This closes the underside of a small tracked robot, which sometimes comes to rest on a stone. Dimensions run from the centre plane (x), aft from the front axle (y) and up from the ground (z).

- Two side plates stand on it. Their lower edges are 12 mm wide, centred on x = ±178, at z = 42.5, with M5 threads at y = 70, 225 and 380.
- The rear wall's flange has M5 nuts at (±69, 486); the wall's outer face is at y = 504.
- The nose panel ends in a flange sloping at 45°, its outer face on the line y + z = −9. It takes M4 screws at x = 0 and ±178, at z = 47.8.
- Six M4 posts for an electronics deck: (±152, 106), (±152, 454), (±50, 272).
- The tracks' inner edges are at x = ±202. Keep 30 mm above the ground.
- Load: 392 N on one point. Mud and rain.
- 40 a year.

The point load sets the thickness. Over the 344 mm between the side plates, 3 mm sheet of 177,000 N·mm plate stiffness bends about 0.017 × 392 × 344² / 177,000 = 4.5 mm. Stiffness goes with the cube of thickness, so 2 mm sheet would bend more than three times as far.

I use 5052-H32, which folds without cracking, laser-cut and powder-coated. There is one bend: an 18 mm lip turned up at 45° that lies outside the nose flange, with a 4 mm inside radius. Its three 4.5 mm holes are only 8.7 mm from the fold. A 22 mm die would distort them, so they are drilled in a jig after bending.

The sheet is 396 mm wide at the front and 371 mm behind, inside the tracks. Its underside lies at z = 39.5. Eight 5.5 mm holes take the M5 screws, and six 7.1 mm holes take pressed-in posts. Cut edges are broken by 0.3 mm.

The model, in CadQuery:

```python
"""Floor."""

import math
import cadquery as cq

SIDES = (1, -1)
BOTH = (-1, 1)
CLEAR = {3: 3.4, 4: 4.5, 5: 5.5, 6: 6.6}  # ISO 273 clearance holes
STANDOFF_D = {3: 4.2, 4: 7.1}  # self-clinching standoff
EDGE_BREAK = 0.3  # on cut edges that a hand meets
BEND_R, SLOPE = 2, 45
LID_Z = 156
FRONT_HALF, REAR_HALF, STEP_Y, STEP_L = 198, 185.5, 119, 13
NOSE_Y = -63
NOSE_FOOT_Z = 54
FLOOR_Z, FLOOR_LIP = 39.5, 18
FLOOR_T, FLOOR_BEND_R = 3, 4  # it bears the laden robot on a stone
REAR_Y = 504
SIDE_X, SIDE_T = 172, 12
SEAM_X = SIDE_X + SIDE_T / 2  # the screws in the side plates' edges
SEAM_Y = (70, 225, 380)
REAR_SEAM = [(k * 69, 486) for k in BOTH]
LIP_X = (-SEAM_X, 0, SEAM_X)
FLOOR_LIP_AT = 8.7
DECK_POSTS = [(k * 152, y) for y in (106, 454) for k in BOTH] + [(k * 50, 272) for k in BOTH]


def along(point, length, angle):
    return point[0] + length * math.cos(math.radians(angle)), point[1] + length * math.sin(math.radians(angle))


FLOOR_FOLD_Y = NOSE_Y + NOSE_FOOT_Z - FLOOR_Z - FLOOR_T * math.sqrt(2)
FLOOR_FOLD = [along((FLOOR_FOLD_Y, FLOOR_Z), FLOOR_LIP, 180 - SLOPE), (FLOOR_FOLD_Y, FLOOR_Z), (REAR_Y, FLOOR_Z)]
FLOOR_INNER = [
    along(FLOOR_FOLD[0], FLOOR_T, SLOPE),
    (FLOOR_FOLD_Y + FLOOR_T * math.tan(math.radians(SLOPE / 2)), FLOOR_Z + FLOOR_T),
    (REAR_Y, FLOOR_Z + FLOOR_T),
]


def folded_sheet():
    """The folded sheet, before its outline is cut."""
    return (
        cq.Workplane("YZ", origin=(-FRONT_HALF - 1, 0, 0))
        .polyline(FLOOR_FOLD + FLOOR_INNER[::-1])
        .close()
        .extrude(2 * (FRONT_HALF + 1))
        .edges(cq.selectors.NearestToPointSelector((0, *FLOOR_FOLD[1])))
        .fillet(FLOOR_BEND_R + FLOOR_T)
        .edges(cq.selectors.NearestToPointSelector((0, *FLOOR_INNER[1])))
        .fillet(FLOOR_BEND_R)
    )


def is_cut_edge(edge):
    """Where the cut faces of the sheet meet its two sides."""
    bend_line = edge.Length() > 2 * FRONT_HALF - 1 and abs(edge.Center().y - FLOOR_FOLD_Y) < FLOOR_BEND_R + FLOOR_T
    return not bend_line and abs(edge.Length() - FLOOR_T) > 1e-4


def cover_outline(end):
    """The floor seen from above: wider at the front."""
    half = [(FRONT_HALF, 2 * NOSE_Y), (FRONT_HALF, STEP_Y), (REAR_HALF, STEP_Y + STEP_L), (REAR_HALF, end)]
    return (
        cq.Workplane("XY")
        .polyline(half + [(-x, y) for x, y in half[::-1]])
        .close()
        .extrude(LID_Z)
        .edges("|Z")
        .fillet(BEND_R)
    )


SEAM = [(s * SEAM_X, y) for y in SEAM_Y for s in SIDES]

floor = folded_sheet().intersect(cover_outline(REAR_Y))
floor = floor.edges().filter(is_cut_edge).chamfer(EDGE_BREAK)

holes = cq.Workplane("XY", origin=(0, 0, FLOOR_Z))
floor = floor.cut(holes.pushPoints(SEAM + REAR_SEAM).circle(CLEAR[5] / 2).extrude(FLOOR_T))
holes = cq.Workplane("XY", origin=(0, 0, FLOOR_Z))
floor = floor.cut(holes.pushPoints(DECK_POSTS).circle(STANDOFF_D[4] / 2).extrude(FLOOR_T))

lip = cq.Plane(
    origin=(0, *along(FLOOR_FOLD[1], FLOOR_LIP_AT, 180 - SLOPE)),
    xDir=(1, 0, 0),
    normal=(0, -1, -1),
)
floor = floor.cut(cq.Workplane(lip).pushPoints([(x, 0) for x in LIP_X]).circle(CLEAR[4] / 2).extrude(-FLOOR_T))

result = floor
```
